When a 30.5 kg inverter hangs on its wall bracket, its weight tips its lower part toward the wall. At each side the rear edge of an aluminium hanger plate then leans on a coated steel lip. A soft piece is needed between the two, so that the edge neither cuts the coating nor rattles when the fans run.

- The plate is 3 mm thick, and its straight upright edge stops 1.5 mm in front of the lip.
- The lip is flat only behind the inboard half of the plate's thickness. Outboard of that it bends away toward the wall, at an outside radius of 4 mm.
- The piece sits with its middle 145 mm below the lip's top. The lip ends 160 mm below its top.
- A cooling fin stands 5.4 mm inboard of the plate.
- Each side presses with 150 N × 100/128 = 117 N.
- During hanging, the piece slides down the lip by at least 24 mm and must stay on the plate.
- It stays outdoors for the unit's life, at -40 to 60 °C.
- Two per inverter make 100,000 a year.

A channel that grips the plate's edge stays in place better than a flat pad when it slides down the lip. I cut it from extruded EPDM edge trim, a rubber that bears weather and ozone, and glue it on.

The slot is 3 mm wide for the plate and 3.5 mm deep. The web behind it is 1.5 mm thick and fills the gap to the lip, so the inverter hangs upright. The cheeks are also 1.5 mm thick, which leaves 3.9 mm to the nearest cooling fin. The whole section is 6 × 5 mm, with outer corners of R0.6.

The piece is 21 mm long. The plate's edge then presses on 3 × 21 = 63 mm² of rubber, and 117/63 gives an average of 1.9 MPa. The lip's flat backs only the inboard 1.5 mm of that width, and at the plate's outboard face the bend has fallen back by 0.3 mm. If the flat bore alone, the rubber there would take 117/(1.5 × 21) = 3.7 MPa. As the rubber yields, the bend takes a share, so the pressure on the flat lies between the two. Its lower end is 155.5 mm below the lip's top, so the lip backs its full length with 4.5 mm to spare.

CAD program (CadQuery, mm):

```python
"""Rail buffer. Edge trim, by which the hanger plate (the rail) leans on the wall bracket's lip.

The face on the lip is y = 0, and the slot opens toward -y. z points up from the piece's middle, 145 below the lip's top.
"""

import cadquery as cq

RAIL_T = 3
BUFFER_L = 21
BUFFER_DEEP = 5
BUFFER_T = 1.5

slot = cq.Workplane("XY", origin=(0, -BUFFER_T - BUFFER_DEEP / 2, 0)).box(
    RAIL_T, BUFFER_DEEP, BUFFER_L
)

buffer = (
    cq.Workplane("XY", origin=(0, -BUFFER_DEEP / 2, 0))
    .box(RAIL_T + 2 * BUFFER_T, BUFFER_DEEP, BUFFER_L)
    .edges("|Z")
    .fillet(0.6)
    .cut(slot)
)

result = buffer
```
